- Keeps hands out of a conveyor's drive chain, on the side where people walk.
- It closes against a side rail 10 mm thick, from 730 to 933 mm above the floor. Datum along the lane: the guard's middle.
- The drum's sprocket is at +255 mm, height 887. Its hub stands 77 mm out from the rail, and the chain runs 43 mm from its axis.
- The chain slants down to a motor sprocket at -37 mm, height 642.
- A second guard, 290 mm wide, joins on below at the middle.
- Behind it the motor's plate, 290 mm wide and 10 mm thick, lies on the rail's outer face, up to 795 mm above the floor.
- M5 threads in the rail's top edge at ±170 mm.
- Light sensors, 46 mm long, sit on that edge at ±310 mm.
- It must come off from the aisle. Eight a year.

The shape is a shallow box with its open side to the rail, folded from one 2 mm sheet of S235. It is 698 × 205 mm and stands 105 mm out, 26 mm clear of the sprocket's hub.

The top flange is 115 mm deep. It lies across the rail's full 10 mm edge and takes two M5 screws from above, so the guard lifts off towards the aisle. The lower flange stops 1 mm short of the rail and the ends 2 mm short: too narrow for a finger, yet easy to fit.

The chain leaves through a 292 mm notch in the lower flange, where the second guard is welded on. The notch is open to the rail, so it also clears the motor's plate, by 1 mm on each side. Two notches of 50 mm fit round the sensors. The blank is laser-cut and folded, and its edges are chamfered 0.5 mm before painting.

CAD program (build123d, mm):

```python
"""Pickup guard, drawn lying on its outer face: x runs along the lane from the guard's middle, y up from 832.5 mm above the floor, and z toward the rail."""

from build123d import *

def row(pitch, count, middle=0):
    return [middle + pitch * (k - (count - 1) / 2) for k in range(count)]


X, Y, Z = Vector(1, 0, 0), Vector(0, 1, 0), Vector(0, 0, 1)
ON_BASE = (Align.CENTER, Align.CENTER, Align.MIN)
EDGE_BREAK = 0.5  # by 45 degrees, on the cut edges that hands and cables meet
CLEAR = {4: 4.5, 5: 5.5, 6: 6.6, 8: 9, 10: 11, 12: 13.5, 16: 17.5, 20: 22}  # ISO 273 medium
ZONE = 749
PICKUP_L = 2800
PROFILE = 45
SIDE_IN = 450
SIDE_T = 10
SIDE_OUT = SIDE_IN + SIDE_T
PICKUP_DRUM = PICKUP_L - 118
TWIN_ROWS = (506, 528)
MOTOR_PLATE = (290, 300, 10)
GUARD_OUT, GUARD_H, GUARD_T, GUARD_GAP, GUARD_SCREW = 565, 205, 2, 2, 180
DROP_GUARD, DROP_BACK = (MOTOR_PLATE[0], 235, GUARD_T, GUARD_OUT - SIDE_OUT - MOTOR_PLATE[2] - GUARD_GAP), 255
PICKUP_GUARD_L, PICKUP_GUARD_Y = 700, PICKUP_DRUM - DROP_BACK
PICKUP_EYES = row(620, 2, PICKUP_GUARD_Y)  # the light sensors: one slows the belt, one sees the load at the lane's end
EYE_CASE = (46, 16, 14)


def at(x=0, y=0, z=0, up=Z, along=None):
    """A place whose own z points along up, and whose own x points along along."""
    return Location(Plane((x, y, z), x_dir=along or (Y if abs(up.X) > 0.9 else X), z_dir=up))


def block(xs, ys, zs, mode=Mode.ADD):
    with Locations((sum(xs) / 2, sum(ys) / 2, sum(zs) / 2)):
        Box(abs(xs[1] - xs[0]), abs(ys[1] - ys[0]), abs(zs[1] - zs[0]), mode=mode)


def boss(d, length, spots=((0, 0, 0),), way=Z, mode=Mode.ADD):
    """Cylinders that start at the spots and run along way."""
    with Locations(*[at(*spot, up=way) for spot in spots]):
        Cylinder(d / 2, length, align=ON_BASE, mode=mode)


def bore(d, depth, spots=((0, 0, 0),), way=Z):
    boss(d, depth, spots, way, Mode.SUBTRACT)


def flange(start, out, up, width, height, thick, taper=0):
    """A leg folded square at the edge through start, inner radius one thickness; taper shortens one of its ends."""
    plane = Plane(start, x_dir=out, z_dir=out.cross(up))
    with BuildSketch(plane) as bend:
        with Locations((0, 2 * thick)):
            Circle(2 * thick)
            Circle(thick, mode=Mode.SUBTRACT)
        Rectangle(2 * thick, 2 * thick, align=Align.MIN, mode=Mode.INTERSECT)
    extrude(bend.sketch, width / 2, both=True)
    with BuildSketch(Plane(Vector(start) + out * thick, x_dir=up, z_dir=out)) as leg:
        Polygon((2 * thick, -width / 2), (height + min(taper, 0), -width / 2), (height - max(taper, 0), width / 2), (2 * thick, width / 2), align=None)
    extrude(leg.sketch, thick, dir=out)


def tray(length, width, thick, legs):
    """A sheet on z = 0, length x width outside, with legs (side, height, taper) folded up at its edges."""
    inset = lambda side: 2 * thick * any(leg[0] == side for leg in legs)
    xs, ys = (inset(-X) - length / 2, length / 2 - inset(X)), (inset(-Y) - width / 2, width / 2 - inset(Y))
    block(xs, ys, (0, thick))
    for side, height, *taper in legs:
        if side.X:
            flange((xs[side.X > 0], sum(ys) / 2, 0), side, Z, ys[1] - ys[0], height, thick, *taper)
        else:
            flange((sum(xs) / 2, ys[side.Y > 0], 0), side, Z, xs[1] - xs[0], height, thick, *taper)


def break_edges(sheet, thick, size, left=lambda edge: False):
    """Chamfers both sides of each cut in a sheet, but for the edges that are left square; a size of 0 gives it as it comes off the laser."""
    if size:
        across = lambda edge: abs(edge.length - thick) < 0.01
        cuts = sheet.faces().filter_by(lambda face: any(across(edge) for edge in face.edges()))
        chamfer([edge for edge in cuts.edges() if not across(edge) and not left(edge)], size)


def break_tray_edges(sheet, length, width, thick, ends, size):
    """The same for a tray whose legs meet in corners at these ends; there the outer edges are chamfered down to the bends."""
    if size:
        in_corner = lambda edge: abs(edge.center().Y) > width / 2 - 3 * thick and any(edge.center().dot(end) > length / 2 - 3 * thick for end in ends)
        outside = lambda edge: min(length / 2 - abs(edge.center().X), width / 2 - abs(edge.center().Y)) < thick / 2
        uprights = sheet.edges().filter_by(Axis.Z).filter_by(in_corner).filter_by(outside)
        break_edges(sheet, thick, size, left=in_corner)
        for edge in uprights:
            with BuildSketch(Plane((edge.center().X, edge.center().Y, 2 * thick))) as bevel:
                RegularPolygon(size, 4)
            extrude(bevel.sketch, edge.length + size, mode=Mode.SUBTRACT)


def guard_screws(length, middles=(0,)):
    return [y for middle in middles for y in row(length - 2 * GUARD_SCREW, 2, middle)]


def chain_guard(edge_break, *ends, length=ZONE, drop=None, eyes=()):
    """A channel that closes on the side rail above and below the chains; it is notched for sensors, at drop for the motor chain, and at open ends, of which this guard has none, for the frame's uprights."""
    deep, seams = GUARD_OUT - SIDE_OUT, [end.X * length / 2 for end in (X, -X) if end not in ends]
    with BuildPart() as guard:
        tray(length - GUARD_GAP, GUARD_H, GUARD_T, [(Y, deep + SIDE_T), (-Y, deep - 1), *[(end, deep - GUARD_GAP) for end in ends]])
        for x in (*seams, *eyes):
            block(row(EYE_CASE[0] + 2 * GUARD_GAP, 2, x), (0, GUARD_H), (deep - SIDE_T / 2, GUARD_OUT), Mode.SUBTRACT)
        for x in seams:
            block(row(PROFILE + 2 * GUARD_GAP, 2, x), (-GUARD_H, 0), (deep - PROFILE - GUARD_GAP, GUARD_OUT), Mode.SUBTRACT)
        if drop is not None:
            block(row(DROP_GUARD[0] + GUARD_GAP, 2, drop), (-GUARD_H, 0), (GUARD_OUT - TWIN_ROWS[1], GUARD_OUT), Mode.SUBTRACT)
        break_tray_edges(guard, length - GUARD_GAP, GUARD_H, GUARD_T, ends, edge_break)
        bore(CLEAR[5], GUARD_T, [(x, GUARD_H / 2, deep + SIDE_T / 2) for x in guard_screws(length)], -Y)
    return guard.part


edge_break = EDGE_BREAK

result = chain_guard(edge_break, X, -X, length=PICKUP_GUARD_L, drop=0, eyes=[y - PICKUP_GUARD_Y for y in PICKUP_EYES])
```
